Holds the outer ring of a wrist bearing in the cheek of a robot's cast fork. This bearing alone stops the wrist from shifting sideways.

Measured from the bearing's axis, with 0° toward the elbow:

- The bearing is 90 × 106 × 8 mm, and its outer ring stands 0.2 proud of the pocket's floor.
- Six M3 threads, 9 deep, lie in that floor on Ø114, at 30°, 90° and so on.
- The cheek's cover is screwed down round the pocket. Its M4 threads stand 60 to 62 from the axis at 73°, 180° and 287°, and need metal round them.
- The pocket is 8.2 deep under the cover.
- A clamping washer of Ø95 turns with the inner ring, in the plane of this part.
- Sideways load: 590 N at most.
- 300 a year.

The part has to press on a ring that ends at Ø106, with screws out on Ø114. A full disc round those screws would be Ø122 and would cover the places where the cover's threads stand. I therefore keep the ring itself to Ø110 and give each screw an ear of Ø8, so the pocket can stay small between them.

The bore is Ø100. It leaves 3 mm of contact on the bearing's outer ring, and 2.5 mm of air to the washer that turns inside.

The bearing stands 0.2 proud, so the flat ring touches it before it reaches the floor and the screws really clamp. The load is 590 / 6, about 100 N a screw, which is light work for M3 and for 3.04 mm sheet. It is laser cut from S235, with Ø3.4 holes, and zinc plated.

The part in CadQuery (millimetres):

```python
"""Keeper ring. Bears on the wrist bearing's outer ring, which stands proud of its seat."""

import cadquery as cq

RING_SHEET = 3.04
CLEAR = {3: 3.4, 4: 4.5, 5: 5.5, 6: 6.6, 8: 9, 10: 11, 12: 13.5}
OUTPUT_SEAL_4 = (80, 100, 7)
IDLE_SEAL = OUTPUT_SEAL_4
KEEPER_D = 110
KEEPER_R = 57
KEEPER_EAR = 8

ears = cq.Workplane("XY").polarArray(KEEPER_R, 30, 360, 6).circle(KEEPER_EAR / 2).extrude(RING_SHEET)

result = (
    cq.Workplane("XY")
    .circle(KEEPER_D / 2)
    .extrude(RING_SHEET)
    .union(ears)
    .faces(">Z")
    .workplane(origin=(0, 0, 0))
    .hole(IDLE_SEAL[1])
    .faces(">Z")
    .workplane(origin=(0, 0, 0))
    .polarArray(KEEPER_R, 30, 360, 6)
    .hole(CLEAR[3])
)
```
